A tie rod keeps a robot's elbow level, and needs a fitting at each end that joins its 35 mm tube to a pivot; with two rods a robot that makes 600 a year. The pivot has two sealed ball bearings, 20 x 42 x 12 mm, which must be kept apart at their outer rings, and it turns in a slot 28 mm wide. The rod pulls or pushes with up to 5 kN, and with the arm on its upper stop the arm's edge comes within 33 mm of the pivot's axis.

The tube wants a round socket and the bearings want a flat eye. I turn the piece from 6061-T6 bar, socket first, and then mill the head to a 26 mm wide eye, which has 1 mm of air on each side in the slot.

The eye's radius of 27 mm leaves 6 mm of metal around the bearings and 6 mm to the arm. At 5 kN the section beside the seats sees about 15 MPa, so a larger eye would only cost clearance.

A bearing goes in from each face, against a shoulder 2 mm wide with a 36 mm bore, which touches only the outer rings.

The socket is 36 mm deep and 0.2 mm wider than the tube, for epoxy. The bond covers about 3,900 mm², so 5 kN shears it with 1.3 MPa. Its 40 mm outside blends into the eye through 11 mm corners.

CAD program (CadQuery, mm):

```python
"""Tie eye."""

import cadquery as cq

LEAD = 0.5  # lead-in chamfer
SEAT_PRESS = 0.02  # off the diameter of an outer ring's seat (N7); it takes up to 0.014 of a C3 bearing's play
BOND_GAP = 0.2  # on the diameter, for epoxy
TIE_BEARING = (20, 27, 42, 12)  # 6004-2RS
TIE_SHOULDER = 36
CORNER_R = 11  # between the eye and its neck
THIN_TUBE = (35, 2.5)
TIE_EYE_WIDTH, TIE_SOCKET, TIE_HEAD, TIE_NECK, TIE_FLATS = 26, (40, 56, 92), 62, 25, 49
TIE_EYE_R = 27  # it clears the arm on its upper buffer


def bearing_seats(width, bearing, shoulder):
    """Two seats, one from each face, with a shoulder between them."""
    face = width / 2
    seat = (bearing[2] - SEAT_PRESS) / 2
    floor = face - bearing[3]
    return (
        cq.Workplane("XZ")
        .polyline([
            (0, -face), (seat + LEAD, -face), (seat, LEAD - face), (seat, -floor), (shoulder / 2, -floor),
            (shoulder / 2, floor), (seat, floor), (seat, face - LEAD), (seat + LEAD, face), (0, face),
        ])
        .close()
        .revolve(360, (0, 0, 0), (0, 1, 0))
    )


def eye_plate(radius, neck, length, width):
    """A round eye that blends into a neck along X."""
    return (
        cq.Workplane("XY")
        .circle(radius)
        .extrude(width / 2, both=True)
        .union(cq.Workplane("XY").box(length, neck, width, centered=(False, True, True)))
        .edges("|Z")
        .edges("<X")
        .fillet(CORNER_R)
    )


def socket_end(socket, tube):
    """The section of a socket from its mouth inward: (along, radius)."""
    outside, floor, mouth = socket
    inside = (tube[0] + BOND_GAP) / 2
    return [(mouth - LEAD, outside / 2), (mouth, outside / 2 - LEAD), (mouth, inside + LEAD), (mouth - LEAD, inside), (floor, inside), (floor, 0)]


def tie_eye_blank():
    return [(-TIE_EYE_R - 1, 0), (-TIE_EYE_R - 1, TIE_HEAD / 2), (TIE_NECK - (TIE_HEAD - TIE_SOCKET[0]) / 2, TIE_HEAD / 2), (TIE_NECK, TIE_SOCKET[0] / 2), *socket_end(TIE_SOCKET, THIN_TUBE)]


width = TIE_EYE_WIDTH
flats = TIE_FLATS

# all that is milled off around the eye, as far as the end of the flats
waste = (
    cq.Workplane("XY")
    .box(3 * flats, 3 * flats, 3 * flats, centered=(False, True, True))
    .translate((-2 * flats, 0, 0))
    .cut(eye_plate(TIE_EYE_R, TIE_SOCKET[0] + 1, flats, width))
)

eye = (
    cq.Workplane("XY")
    .polyline(tie_eye_blank())
    .close()
    .revolve(360, (0, 0, 0), (1, 0, 0))
    .cut(waste)
    .cut(bearing_seats(width, TIE_BEARING, TIE_SHOULDER))
)

result = eye
```
